A suction fan holds a window cleaning robot on the pane. Its inlet needs a screen against fingers and debris that the user can take out by hand and rinse. Heights are from the glass.

- Floor: 2 mm thick, underside at 14 mm, with a Ø62 bore. Two opposite notches, 13 mm wide, widen it to Ø69. Seen from above, the locked direction lies 40° clockwise from them; two stops on the floor's upper face stand 6 mm beyond it.
- Two sprung noses in the bore, at 90° to the locked direction, reach in to radius 30.2.
- Above the floor: a foam ring of 72 mm inside diameter; the fan's housing starts at 19 mm.
- Below: keep at least 5 mm off the glass.
- Load: up to 8 kPa inward when clogged.
- Damp air, water and cleaner.
- It should fit either way round, and be felt to lock.
- 200,000 a year.

Rinsing by hand rules out screws, and the notched bore suits a twist lock. The cover is a shallow ABS dome, 78 mm across and mostly 1.6 thick, which comes down to 8 mm. It stands 6 mm proud of the floor, but that alone gives fingers little hold: its edge is upright for only 1.2 mm, and then slopes at 22 degrees. So it has two radial ribs on that slope, opposite each other, 1 thick and level with the face at 8 mm. At radius 37 they stand 4 mm high, enough to turn and pull it by.

A collar of 61.8 mm passes the bore. Two lugs on it, 12 wide and reaching radius 34, drop through the notches and turn 40 degrees onto the floor. They end at 17.8, clear of the fan's housing. Their undersides lie at 16.2: at 16 they would leave 2.0 mm over the pads for a floor of 2.0, and a little moulding tolerance would jam the turn. A chamfer, 1.5 long and 0.6 high, leads them onto the floor. Pads under the lugs bear on the floor from below. Suction on a clogged screen pushes inward with at most 8 kPa x 4,780 mm² = 38 N, which these pads and the rim take, not the lugs.

Slots in the collar, 2.8 wide, catch the sprung noses when locked and when open. They come in opposite pairs, so either way round works.

The screen has 127 holes of 2 mm, which makes 399 mm² of free area. It is moulded, with two slides passing under the lugs. Solid pads would be up to 4.4 thick on a wall of 1.6, and would leave sink marks in the dome; a pocket from below, 9 wide, cores each of them to 1.6.

The screen keeps fingers out only while it is in. Without it, a fingertip reaches the impeller through the housing's inlet, 28 mm wide, and nothing stops the fan. So the housing's designer is asked for a fixed grille there, with gaps of at most 4 mm, before the robot is made. It must hang below the inlet, with its top at 18 or lower, because the fan's turning shaft reaches down to 20. Bars 1.2 wide, from 18 down to 14, leave 616 x 4 / 5.2 = 474 mm² of the inlet free, more than the screen does. The cover leaves them room: the inside of its screen lies at 9.6.

CAD program (CadQuery, mm):

```python
"""Intake cover."""

from math import cos, radians, sin
import cadquery as cq

WALL = 2
THIN = 1.6  # wall of the small mouldings
DRAFT = 0.6
ROOT = 0.8  # radius at the roots of walls, ribs and bosses
FLOOR = 14
DECK = FLOOR + WALL
INTAKE_D, INTAKE_FLAT, INTAKE_Z = 78, 54, 8
INTAKE_RINGS, INTAKE_PITCH, INTAKE_HOLE = 6, 3.9, 2
INTAKE_BORE = 62
INTAKE_LUG = (34, 12)
INTAKE_TWIST = 40
INTAKE_PLAY = 0.2  # between the lugs and the floor
CENTRE = [(0, 0)]


def polar(r, angle):
    return r * cos(radians(angle)), r * sin(radians(angle))


def circle_of(r, count, first=0):
    return [polar(r, first + 360 * k / count) for k in range(count)]


def drafted(w, h, z0, z1, points=CENTRE):
    """Extrudes rectangles from z0, where they have their size, to z1, narrowing by the draft."""
    return cq.Workplane("XY", origin=(0, 0, z0)).pushPoints(points).rect(w, h).extrude(z1 - z0, taper=DRAFT)


def turned(profile):
    """Revolves a profile of (radius, z) points about z."""
    return cq.Workplane("XZ").polyline(profile).close().revolve(360, (0, 0, 0), (0, 1, 0))


r, flat, collar = INTAKE_D / 2, INTAKE_FLAT / 2, INTAKE_BORE / 2 - 0.1
lug_r, lug_w = INTAKE_LUG

cover = turned([(0, INTAKE_Z), (flat, INTAKE_Z), (r, FLOOR - 1.2), (r, FLOOR), (r - 1.4, FLOOR), (flat - 0.3, INTAKE_Z + THIN), (0, INTAKE_Z + THIN)])
cover = cover.edges("%CIRCLE and <Z").fillet(12)
cover = cover.union(
    turned([(collar - THIN, INTAKE_Z + 2), (collar, INTAKE_Z + 2.5), (collar - 0.08, DECK + 1), (collar - 0.8, DECK + 1.8), (collar - THIN + 0.1, DECK + 1.8)])
)
cover = (
    cover.edges("%CIRCLE")
    .filter(lambda edge: INTAKE_Z + THIN + 0.1 < edge.Center().z < FLOOR - 0.1 and edge.radius() < collar + 0.1)
    .fillet(ROOT)
)

# notches for the detents, locked and open: it fits either way round
notches = drafted(2.8, 6, DECK + 1.8, FLOOR - 0.5, [(0, collar), (0, -collar)])
for angle in (0, -INTAKE_TWIST):
    cover = cover.cut(notches.rotate((0, 0, 0), (0, 0, 1), angle))

# bayonet lugs, each over a pad that bears on the chassis; a chamfer leads them onto the floor
low = DECK + INTAKE_PLAY
lug_h = DECK + 1.8 - low
lugs = (
    cq.Workplane("XY", origin=(0, 0, low))
    .circle(lug_r)
    .circle(collar - 0.5)
    .extrude(lug_h)
    .intersect(cq.Workplane("XY", origin=(0, 0, low)).rect(INTAKE_D, lug_w).extrude(lug_h))
)
for s in (1, -1):
    lugs = lugs.cut(
        cq.Workplane("YZ")
        .polyline([(-s * lug_w / 2, low), (s * (1.5 - lug_w / 2), low), (-s * lug_w / 2, low + 0.6)])
        .close()
        .extrude(s * INTAKE_D)
    )
cover = cover.union(lugs)

pads = turned([(collar - 0.5, INTAKE_Z + 2.5), (r - 1, FLOOR - 0.6), (r - 1, FLOOR), (collar - 0.5, FLOOR)])
cover = cover.union(pads.intersect(drafted(2 * INTAKE_D, lug_w + 0.2, INTAKE_Z, FLOOR)))

# pockets core the pads from below, to an even wall
pockets = turned([(collar, INTAKE_Z), (r, INTAKE_Z), (r, FLOOR - THIN), (collar + 0.05, FLOOR - THIN)])
cover = cover.cut(pockets.intersect(drafted(2 * INTAKE_D, lug_w + 0.2 - 2 * THIN, INTAKE_Z, FLOOR)))

# two ribs to turn and pull it by
ribs = turned([(flat, INTAKE_Z), (r - 1, INTAKE_Z), (r - 1, FLOOR - 1), (flat, INTAKE_Z + 0.6)])
cover = cover.union(ribs.intersect(drafted(1.1, 2 * INTAKE_D, FLOOR, INTAKE_Z)))

holes = (
    cq.Workplane("XY", origin=(0, 0, INTAKE_Z - 1))
    .pushPoints(CENTRE + [p for k in range(1, INTAKE_RINGS + 1) for p in circle_of(k * INTAKE_PITCH, 6 * k)])
    .circle(INTAKE_HOLE / 2)
    .extrude(WALL + 1)
)
result = cover.cut(holes)
```
